This shaft carries a robot's head and turns it from side to side. Take z = 0 at the top face of the upper bearing.

Two 25 × 37 × 7 bearings sit at z = -7 to 0 and -32 to -25. Only the inner rings may be touched, up to 28.5 mm across. Below them come a loose 18 mm spacer, a 3 mm stop lug and an 8 mm gear wheel, with 0.3 mm of end play in all. Lug and wheel have bores with two flats, 22 mm apart, and must turn with the shaft.

The head's hub has a 24 mm bore, 40 mm deep, and its roof rests at z = 66. It has a 3 mm pin pointing inwards 3 mm below the roof, and an M4 set screw opposite, 9 mm below it, with a locking patch. Pin and set screw stand square to the two flats of lug and wheel, so that the lug stops the head evenly to both sides. The head must lift off, yet stay on if that screw slackens.

Leads of 5, 3.5 and 3 mm run up the middle. A leaning hand bends the shaft with 12.5 N m; the drive gives 2 N m. 150 a year.

Three leads up the middle make this a tube. An 18 mm bore takes them with room to move, and leaves 3 mm of wall in the neck. There 12.5 N m over a section modulus of 920 mm³ gives 14 MPa, so aluminium 6061-T6 is ample and keeps the part light.

I turn it from bar. The 25 mm tail slides into both bearings, and a 28.5 mm collar, 4 mm high, rests on the upper inner ring. Flats 22 mm apart run up the last 16 mm of the tail, through wheel and lug. A groove at z = -61.3 takes a circlip, which holds the whole stack.

The neck is 23.96 mm across, a close slide in the hub. At its top, a 3.1 mm notch takes the pin as it comes down, so the head goes on only one way round. Opposite, the set screw's flat is sunk 0.6 mm and only 6 mm high: its upper edge catches a slack screw until that has backed out 0.58 mm, about 0.8 of a turn. The locking patch must keep it from going further, so a screw with a worn patch is replaced. Notch and flats are milled after turning.

CAD program (FreeCAD, mm):

```python
"""Pan shaft. z = 0 is the shoulder on the upper bearing. The head's hub slides onto its neck."""

import FreeCAD as App
import Part
from FreeCAD import Vector

NECK_Z = 265
NECK_T = 3
BEARING_ID = 25
BEARING_W = 7
SPACER_L = 18
INNER_RING_D = 28.5
END_PLAY = 0.3
HOUSING_FLOOR = 2
SHAFT_BORE, SHAFT_TAIL, SHAFT_STEP, NECK_D, NECK_L, NECK_PLAY = 18, 65, 4, 24, 66, 0.04
KEY_D = 3
KEY_DROP = 3
KEY_PLAY = 0.1
SET_DROP = 9
SET_FLAT = (6, 0.6)
FLATS_AF = 22
FLATS_L = 16
CLIP_GROOVE_D = 23.9
CLIP_GROOVE_W = 1.3
WHEEL_W = 8
LUG_T = 3
LEAD_IN = 0.5
NECK_TOP = NECK_Z + NECK_T
HOUSING_H = HOUSING_FLOOR + 2 * BEARING_W + SPACER_L
SHOULDER_Z = NECK_TOP + HOUSING_H
LOW_BEARING_Z = NECK_TOP + HOUSING_FLOOR
LUG_Z = LOW_BEARING_Z - END_PLAY - SPACER_L - LUG_T
WHEEL_Z = LUG_Z - WHEEL_W


def both(x=0, y=0):
    """A point and its opposite."""
    return [(x, y), (-x, -y)]


part = Part.makeCylinder(BEARING_ID / 2, SHAFT_TAIL, Vector(0, 0, -SHAFT_TAIL))  # h6: it slides into two 6805 bearings
part = part.multiFuse([
    Part.makeCylinder(INNER_RING_D / 2, SHAFT_STEP),
    Part.makeCylinder((NECK_D - NECK_PLAY) / 2, NECK_L),
])
part = part.cut(Part.makeCylinder(SHAFT_BORE / 2, SHAFT_TAIL + NECK_L + 2, Vector(0, 0, -SHAFT_TAIL - 1)))
part = part.removeSplitter()
rims = [e for e in part.Edges if any(abs(e.CenterOfMass.z - z) < 1e-4 for z in (-SHAFT_TAIL, NECK_L))]
part = part.makeChamfer(LEAD_IN, rims)

groove_base = Vector(0, 0, WHEEL_Z - SHOULDER_Z - CLIP_GROOVE_W)
groove = Part.makeCylinder(BEARING_ID, CLIP_GROOVE_W, groove_base)
groove = groove.cut(Part.makeCylinder(CLIP_GROOVE_D / 2, CLIP_GROOVE_W, groove_base))
part = part.cut(groove)

for _, y in both(y=FLATS_AF / 2 + 2):
    part = part.cut(Part.makeBox(BEARING_ID, 4, FLATS_L, Vector(-BEARING_ID / 2, y - 2, -SHAFT_TAIL)))

part = part.cut(Part.makeBox(
    NECK_D, 2 * SET_FLAT[1], SET_FLAT[0],
    Vector(-NECK_D / 2, NECK_D / 2 - SET_FLAT[1], NECK_L - SET_DROP - SET_FLAT[0] / 2),
))  # sunk, so that a slack set screw still keeps the head on
part = part.cut(Part.makeBox(
    KEY_D + KEY_PLAY, NECK_D, 2 * KEY_DROP,
    Vector(-(KEY_D + KEY_PLAY) / 2, -NECK_D, NECK_L - 2 * KEY_DROP),
))  # notch for the key pin

result = part.removeSplitter()
Part.show(result)
```
